Please design the intermediate shaft of a two-stage belt drive for a patient trainer. It reverses often and turns at up to 225 rpm.

All positions are along the shaft from the middle of the drive. Two 6001 bearings (12 × 28 × 8) stand with their inner ends at -35 and +35. A 120-tooth aluminium pulley lies from -29 to -7 and an 18-tooth steel pinion from -7 to 30; both have 12 H7 bores with 4 mm keyways. A loose ring, 12 × 16 × 5, fills the space from 30 to the bearing.

At peak the shaft passes 8 N·m. The belts pull across it with 146 N at -20.5 and 562 N at 7.5. Nothing may creep along the shaft. The bearings go on from both ends and stay on it when a side plate is removed. We build 400 a year.

Bearings and pulleys share a 12 mm bore, so the shaft is 12.01 throughout, 86 long, with one 16 mm collar from -35 to -29. Pulley, pinion and ring are threaded on from the other end and are held between that collar and the far bearing. The 0.01 of press keeps the inner rings on the shaft.

One keyseat, 45 long from -27 to 18, serves both pulleys, so they need a single key and a single milling cut. 8 N·m at a 6 mm radius is 1,330 N. On the pinion's side the key bears over about 23 × 1.5 mm, with 39 MPa. The pulley's side is shorter, about 18 × 1.5 mm, and decides: 49 MPa, far below the 200 MPa or more at which a pulley's aluminium yields.

With both belts pulling the same way, the moment under the pinion is 11.6 N·m. The keyseat leaves about 132 mm³, so the stress is 88 MPa, in rotating bending. C45 carries that with room for the notch. The shaft is turned with tailstock support and blackened.

CAD program (FreeCAD, mm):

```python
"""Countershaft."""

import FreeCAD as App
import Part
from FreeCAD import Vector

column_w = 70
gap = column_w / 2  # from the middle to each side plate
fast_from = -29
small_bearing = (12, 28, 8)
journal_press = 0.01
counter_collar_d = 16
keyways = {12: (4, 2.5, 1.8), 15: (5, 3, 2.3), 17: (5, 3, 2.3), 22: (6, 3.5, 2.8)}
counter_key_l = 45


def rod(d, z0, z1):
    """A round length from z0 to z1 on the z axis."""
    return Part.makeCylinder(d / 2, z1 - z0, Vector(0, 0, z0))


def lead_in(part, size, *rims):
    """Chamfers the round edges given as (diameter, z)."""
    circles = [e for e in part.Edges if isinstance(e.Curve, Part.Circle)]
    return part.makeChamfer(size, [e for e in circles if any(abs(2 * e.Curve.Radius - d) + (e.Curve.Center - Vector(0, 0, z)).Length < 1e-3 for d, z in rims)])


def keyseat(d, middle, length):
    """A seat for a DIN 6885 key, on the +x side of a shaft."""
    width, depth, _ = keyways[d]
    x, r = d / 2 - depth, width / 2
    z0, z1 = middle - length / 2 + r, middle + length / 2 - r
    seat = Part.Wire([
        Part.LineSegment(Vector(x, r, z0), Vector(x, r, z1)).toShape(),
        Part.Arc(Vector(x, r, z1), Vector(x, 0, z1 + r), Vector(x, -r, z1)).toShape(),
        Part.LineSegment(Vector(x, -r, z1), Vector(x, -r, z0)).toShape(),
        Part.Arc(Vector(x, -r, z0), Vector(x, 0, z0 - r), Vector(x, r, z0)).toShape(),
    ])
    return Part.Face(seat).extrude(Vector(depth + 1, 0, 0))


counter_key_z = fast_from + 2 + counter_key_l / 2

d, end = small_bearing[0] + journal_press, gap + small_bearing[2]
shaft = rod(d, -end, -gap)
shaft = shaft.multiFuse([rod(counter_collar_d, -gap, fast_from), rod(d, fast_from, end)]).removeSplitter()
shaft = lead_in(shaft, 0.5, (d, -end), (d, end))
shaft = shaft.cut(keyseat(small_bearing[0], counter_key_z, counter_key_l))

result = shaft
Part.show(result)
```
